In a screw escapement, a slide carries one M3 pan-head screw (head 5.6 wide, 2.4 high) sideways in an open notch, and this part keeps the slide down, stops the arriving screw, and moves it along the notch on the way. From the body's entry face (x = 0), the queue's middle line (y = 0) and the body's top (z = 0), the screw must stop at (11, 0) and, after a stroke of 18 along y, hang over a 6.4 bore at (17.5, 18); the slide runs between x 8 and 24, its top 0.1 below the body's. The body has an M4 thread at (4, 39), a plate closes it at y 50, and a strip over the queue, 10 wide, ends at x 7. The slide pulls with 51 N if a screw jams, nothing may be oiled, and 200 are needed a year.

One tunnel in the underside does both jobs on the screw. Its end wall is at x 13.8, so a 5.6 head stops with its middle at 11. As the slide moves out, a wall at 30° to the stroke pushes the head across until it hangs at 17.4, within 0.1 of the bore's middle. The tunnel is 3.3 high, so a 2.4 head passes but can't climb out.

A jammed head presses on that cam with 51 / sin 30° = 102 N, and thousands of heads rub along it each day. I therefore mill the cover from C45. The tunnel's corners have a 2.6 radius, which a 5 mm cutter can make and a head of 2.8 radius doesn't ride up on.

The cam must sit true to the slide. A close 4.1 hole on the M4 bolt gives the position, and the straight back edge against the end plate stops the cover turning. The nose is only 5 thick; behind it the cover is 8.

CAD program (OpenSCAD, mm):

```openscad
// Slide cover. Keeps the slide down. The tunnel in its nose stops the first screw's head, and then leads it over to the slide's bore.

$fn = 96;
eps = 0.01;

HEAD_BORE = 6.2;
WORK_HEAD = 5.6;
BODY_Y = [-40, 50];
STROKE = 18;
POCKET_AT = 11;
DROP_AT = 17.5;
SLIDE_BORE = 6.4;
CAM_ANGLE = 30;
RAMP_X = 6;
KEEPER_Z = [3.3, 6.3];
COVER_X = [-6, 18];
COVER_Y = [11, BODY_Y[1]];
COVER_Z = [5, 8];
COVER_NOSE = [[7.5, COVER_Y[0], 3.2], [7.5, -5], [15.5, -5], [15.5, 2, 3.2], [22.5, 14], [22.5, 22], [COVER_X[1], 26, 3.2]];

// walls of the head's tunnel
HEAD_STOP = POCKET_AT + WORK_HEAD / 2;
CAM_END = [DROP_AT - 2.9, 16.8];
FENCE_END = [DROP_AT + SLIDE_BORE / 2, 15.2];
TUNNEL = [
    [RAMP_X, -HEAD_BORE / 2],
    [HEAD_STOP, -HEAD_BORE / 2, 2.6],
    slanted(FENCE_END, CAM_ANGLE, HEAD_STOP),
    [FENCE_END.x, FENCE_END.y, 2.6],
    for (end = [FENCE_END, CAM_END]) [end.x, STROKE + SLIDE_BORE / 2, 2.6],
    CAM_END,
    slanted(CAM_END, CAM_ANGLE, RAMP_X)
];

// the close hole and the end plate place the cover
COVER_BOLT = [4, 39, COVER_Z[1]];
COVER_HOLE = 4.1;

// The point at x = to of the line through a point that leans by that angle from the y axis.
function slanted(point, angle, to) = [to, point.y + (to - point.x) / tan(angle)];

function xy(point) = [point.x, point.y];
function unit(v) = v / norm(v);

// The arc that rounds corner p between its neighbours a and b.
function corner(a, p, b, radius) =
    let (
        u = unit(a - p),
        v = unit(b - p),
        half = acos(u * v) / 2,
        centre = p + unit(u + v) * radius / sin(half),
        first = p + u * radius / tan(half) - centre,
        start = atan2(first.y, first.x),
        sweep = sign(cross(v, u)) * (180 - 2 * half),
        steps = ceil($fn * abs(sweep) / 360)
    )
    [for (i = [0 : steps]) centre + radius * [cos(start + sweep * i / steps), sin(start + sweep * i / steps)]];

// A closed outline through [x, y] or [x, y, corner radius].
module outline(points) {
    n = len(points);
    polygon([
        for (i = [0 : n - 1])
            each len(points[i]) == 3
                ? corner(xy(points[(i + n - 1) % n]), xy(points[i]), xy(points[(i + 1) % n]), points[i][2])
                : [points[i]]
    ]);
}

module block(xs, ys, zs) {
    translate([xs[0], ys[0], zs[0]])
        cube([xs[1] - xs[0], ys[1] - ys[0], zs[1] - zs[0]]);
}

module drill(seat, d, depth) {
    translate(seat - [0, 0, depth + eps])
        cylinder(d = d, h = depth + 2 * eps);
}

front = COVER_Y[0];
back = COVER_Y[1];
low = COVER_Z[0];
top = COVER_Z[1];

difference() {
    union() {
        block(COVER_X, COVER_Y, COVER_Z);
        linear_extrude(low)
            outline([[0, back], [0, front], each COVER_NOSE, [COVER_X[1], back]]);
    }
    translate([0, 0, -eps])
        linear_extrude(KEEPER_Z[0] + eps)
            outline(TUNNEL);
    drill(COVER_BOLT, COVER_HOLE, top);
}
```
